Design five fixed platens a year for a hand-closed mould. Datum: the parting face and the nozzle's axis, 62 above the table; (x, y) across and up, in mm.

- Sprue bush: flange 62 x 10 at the parting face, body 40, two M4 x 20 screws from behind at (±26, 0).
- Guide rods, 8 mm: (±42, -38), (42, 38). Sensor, 8 mm: (-42, 25).
- Three latch catches, 31 wide, seated 45 to each side and 42 above the axis. Each has two M4 screws 20 apart, 21 behind the parting face, and is pulled 20 outside its seat.
- Two M5 screws at (-28, 28) and (28, -28) pull the platen onto the nozzle. Head 5, washer 1 and spring 11 x 15.5 must stay behind the parting face.
- An angle foot behind, on 1 mm shims: two M6 at x ±18, 18 above its underside.

Melt pushes with 2.2 kN, held by the side latches.

The spring screws set the thickness. Spring, washer and head need 21.5 mm, so their pockets are 11.5 mm wide and 25 mm deep. A 28 mm platen leaves a 3 mm floor under them, and the heads end 3.5 mm behind the parting face.

Strength follows easily. Each side latch pulls 1.1 kN, about 49 mm outside the bush's support. Through the centre, where the bush takes most metal, that is roughly 10 MPa, so S235 will do.

The block is 110 mm wide and reaches from 61 mm below the axis, on its shims, to 54 mm above. Three notches 33 mm wide bring the catches down to their seats.

Rod holes and the bush's seat are milled in one set-up, because they put both mould halves in line. M5 set screws from the sides lock rods and sensor. The finished piece is blackened.

CAD program (build123d, mm):

```python
"""Fixed platen, drawn lying on its parting face: Y (BACK here) is up on the machine, and Z (UP here) runs behind that face."""

from build123d import *

LEFT = (-1, 0, 0)
RIGHT = (1, 0, 0)
BACK = (0, 1, 0)
DOWN = (0, 0, -1)
UP = (0, 0, 1)
HIGH = (Align.CENTER, Align.CENTER, Align.MAX)
BOTH = (-1, 1)
LEAD_IN = 0.5
PITCH = {2.5: 0.45, 3: 0.5, 4: 0.7, 5: 0.8, 6: 1.0, 8: 1.25, 10: 1.5, 16: 2.0}
CORE = {2.5: 2.05, 3: 2.5, 4: 3.3, 5: 4.2, 6: 5.0, 8: 6.8, 10: 8.5, 16: 14.0}
CLEAR = {2.5: 2.9, 3: 3.4, 4: 4.5, 5: 5.5, 6: 6.6, 8: 9, 10: 11}
DECK_Z = 640
AXIS_Z = 702
AXIS_H = AXIS_Z - DECK_Z
FIT = 0.1
PULL_RODS = ((-28, 28), (28, -28))
PULL_POCKET = (11.5, 25)
PLATEN_W = 110
PLATEN_TOP = 54
FIXED_X = (-383, -355)
MOULD_H = 104
ROD_D = 8
RODS = ((-42, -38), (42, -38), (42, 38))
SPRUE_FLANGE = 62
SPRUE_FLANGE_T = 10
SPRUE_BODY = 40
SPRUE_SCREW_R = 26
SPRUE_SINK = (8, 4.5)
STATION_SHIM = (22, 6.4, 1)
SENSOR_AT = (-42, 25)
SENSOR_HOLE = 8.1
NOTCH_W, NOTCH_DEPTH, CATCH_SCREW = 33, 10, (21, 10)
PLATEN_FOOT_HOLE = 18
PLATEN_SCREW_Y = 18


def at(point, up=UP, across=None):
    """A place whose Z points along up and whose X points along across."""
    across = across or (BACK if abs(Vector(up).X) > 0.9 else RIGHT)
    return Plane(origin=point, x_dir=across, z_dir=up).location


def block(x, y, z, mode=Mode.ADD):
    """A box between the limits x, y and z."""
    with Locations(tuple(sum(v) / 2 for v in (x, y, z))):
        Box(*(abs(v[1] - v[0]) for v in (x, y, z)), mode=mode)


def drill(places, d, depth):
    with Locations(*places):
        Cylinder(d / 2, depth, align=HIGH, mode=Mode.SUBTRACT)


def tap(places, d, depth):
    """Blind threads, drilled three pitches deeper."""
    drill(places, d, depth)
    drill(places, CORE[d], depth + 3 * PITCH[d])


def bored(places, d, depth):
    """A bore that something is pushed into."""
    drill(places, d, depth)
    with Locations(*places):
        Cone(d / 2, d / 2 + LEAD_IN, LEAD_IN, align=HIGH, mode=Mode.SUBTRACT)


LATCH_SEATS = ((-PLATEN_W / 2, 0, LEFT), (PLATEN_W / 2, 0, RIGHT), (0, MOULD_H / 2, BACK))  # left, right, top
SPRUE_SCREWS = [(s * SPRUE_SCREW_R, 0) for s in BOTH]
PLATEN_BOTTOM = STATION_SHIM[2] - AXIS_H
PLATEN_SCREWS = [(s * PLATEN_SCREW_Y, PLATEN_BOTTOM + PLATEN_FOOT_HOLE) for s in BOTH]
FIXED_T = FIXED_X[1] - FIXED_X[0]
ROD_SCREW_DEPTH = PLATEN_W / 2 - RODS[1][0]


def latch_seats(z):
    return [at((x, y, z), way, UP) for x, y, way in LATCH_SEATS]


def set_screws(spots, z):
    """Set screws come at the rods and the sensor from the nearer side."""
    return [at((PLATEN_W / 2 * (1 if x > 0 else -1), y, z), RIGHT if x > 0 else LEFT) for x, y in spots]


FIXED_SET_SCREWS = set_screws((*RODS, SENSOR_AT), FIXED_T / 2)


def platen(t, foot_side, screws, sunk=0):
    block((-PLATEN_W / 2, PLATEN_W / 2), (PLATEN_BOTTOM, PLATEN_TOP), (0, t))
    bored([at((x, y, t * (foot_side < 0) - sunk), (0, 0, -foot_side)) for x, y in RODS], ROD_D, t)
    drill(screws, 5, ROD_SCREW_DEPTH)  # M5
    tap([at((x, y, t * (foot_side > 0)), (0, 0, foot_side)) for x, y in PLATEN_SCREWS], 6, 11)


with BuildPart() as fixed:
    platen(FIXED_T, 1, FIXED_SET_SCREWS)
    drill([(*SENSOR_AT, FIXED_T)], SENSOR_HOLE, FIXED_T)
    drill([(0, 0, FIXED_T)], SPRUE_BODY, FIXED_T)
    drill([at((0, 0, 0), DOWN)], SPRUE_FLANGE + 2 * FIT, SPRUE_FLANGE_T)
    for places, thread, sink in (([(x, y, FIXED_T) for x, y in SPRUE_SCREWS], 4, SPRUE_SINK), ([at((x, y, 0), DOWN) for x, y in PULL_RODS], 5, PULL_POCKET)):
        drill(places, CLEAR[thread], FIXED_T)
        drill(places, *sink)
    with Locations(*latch_seats(FIXED_T / 2)):
        Box(FIXED_T, NOTCH_W, 2 * NOTCH_DEPTH, mode=Mode.SUBTRACT)  # seats of the catches
    tap([seat * Pos(CATCH_SCREW[0], s * CATCH_SCREW[1], -NOTCH_DEPTH) for seat in latch_seats(0) for s in BOTH], 4, 8)

result = fixed.part
```
